- Carries the electrics of a cooking machine, about 13 kg, so that they can be wired on the bench and hung in the cabinet in one go.
- Datum: the lowest fixing on the front post; y to the rear, z up.
- Three posts at y = 0, 210 and 488 have M5 rivet nuts at z = 0, 362 and 792. The front post has none at the top.
- Keep clear of a tilt bearing and its torque arm: y = 40 to 170, z = 452 to 650.
- Units, all on M4 screws: inverter (holes 210 x 330 mm), power supply (60 x 245), mains filter and servo drive (two each, 170 apart), motor driver (two, 130 apart), switchgear rail (two, 150 apart).
- Circuit board on four M3 standoffs, 148 x 98 mm. One M6 earth stud.
- Dry, filtered air. 300 a year.

The bearing and its arm rule out a plain rectangle. The plate is an L: 533 mm wide up to z = 375, then only its rear 323 mm goes on up to z = 805. The upper part starts at y = 195, which is 25 mm clear of the bearing. It picks up all eight rivet nuts.

Once the plate hangs on the posts nobody can reach behind it, so each unit screws into a clinch nut: sixteen of M4, with standoffs and earth stud pressed in the same way. That calls for soft, even sheet, and 2 mm galvanised steel suits it. The zinc is protection enough in dry air, and the steel gives every unit a common earth.

It is one flat laser-cut blank with 5 mm corners. Eight fixings on three posts hold 13 kg without folded edges.

The part in FreeCAD (millimetres):

```python
"""Mounting plate. x runs to the rear and y up, and the brief's datum, the lowest fixing on the front post, lies at x = 257, y = 150; it is cut back round the tilt drive"""

import FreeCAD as App
import Part
from FreeCAD import Vector

TUBE = 40
BEARER_Y = (100, 745)
AXIS_Y = 362
PLATE_W = 170
POST_Y = (AXIS_Y - (PLATE_W + TUBE) / 2, AXIS_Y + (PLATE_W + TUBE) / 2, BEARER_Y[1])
MOUNT_T = 2
MOUNT_SCREW_Z = (150, 512, 942)
MOUNT_SCREWS = [(y, z) for y in POST_Y for z in MOUNT_SCREW_Z if (y, z) != (POST_Y[0], MOUNT_SCREW_Z[2])]
INVERTER_AT = (610, 322)
INVERTER_HOLES = (210, 330)
SUPPLY_AT = (318, 285)
SUPPLY_HOLES = (60, 245)
FILTER_AT = (425, 250)
FILTER_HOLES = (0, 170)
DRIVER_AT = (360, 455)
DRIVER_HOLES = (130, 0)
SERVO_DRIVE_AT = (525, 830)
SERVO_DRIVE_HOLES = (0, 170)
CONTROLLER_AT = (665, 840)
CONTROLLER_HOLES = (148, 98)
DIN_AT = (622, 600)
DIN_HOLES = (150, 0)
EARTH_AT = (690, 735)
CLEAR = {3: 3.4, 4: 4.5, 5: 5.5, 6: 6.6, 8: 9, 10: 10.5}  # clearance holes
CLINCH = {3: (4.2, 6.3, 1.5), 4: (5.4, 7.9, 2)}  # clinch nuts: hole, body, height


def grid(pitch, at=(0, 0)):
    """The two or four holes of a pattern."""
    return sorted({(at[0] + u * pitch[0] / 2, at[1] + v * pitch[1] / 2) for u in (-1, 1) for v in (-1, 1)})


GEAR_SCREWS = [p for holes, at in ((INVERTER_HOLES, INVERTER_AT), (FILTER_HOLES, FILTER_AT), (DRIVER_HOLES, DRIVER_AT), (SERVO_DRIVE_HOLES, SERVO_DRIVE_AT), (SUPPLY_HOLES, SUPPLY_AT)) for p in grid(holes, at)]
MOUNT_NUTS = GEAR_SCREWS + grid(DIN_HOLES, DIN_AT)

front, step, rear = POST_Y[0] - 15, POST_Y[1] - 15, POST_Y[2] + 30
low, middle, high = MOUNT_SCREW_Z[0] - 13, MOUNT_SCREW_Z[1] + 13, MOUNT_SCREW_Z[2] + 13
holes = [(CLEAR[5], MOUNT_SCREWS), (CLINCH[4][0], MOUNT_NUTS), (4.2, grid(CONTROLLER_HOLES, CONTROLLER_AT)), (6, [EARTH_AT])]

corners = [Vector(x, y, 0) for x, y in ((front, low), (rear, low), (rear, high), (step, high), (step, middle), (front, middle))]
plate = Part.Face(Part.makePolygon(corners + corners[:1])).extrude(Vector(0, 0, MOUNT_T))
plate = plate.makeFillet(5, [e for e in plate.Edges if e.BoundBox.ZLength > MOUNT_T / 2])
plate = plate.cut([Part.makeCylinder(d / 2, MOUNT_T + 2, Vector(x, y, -1)) for d, places in holes for x, y in places])

result = plate
Part.show(result)
```
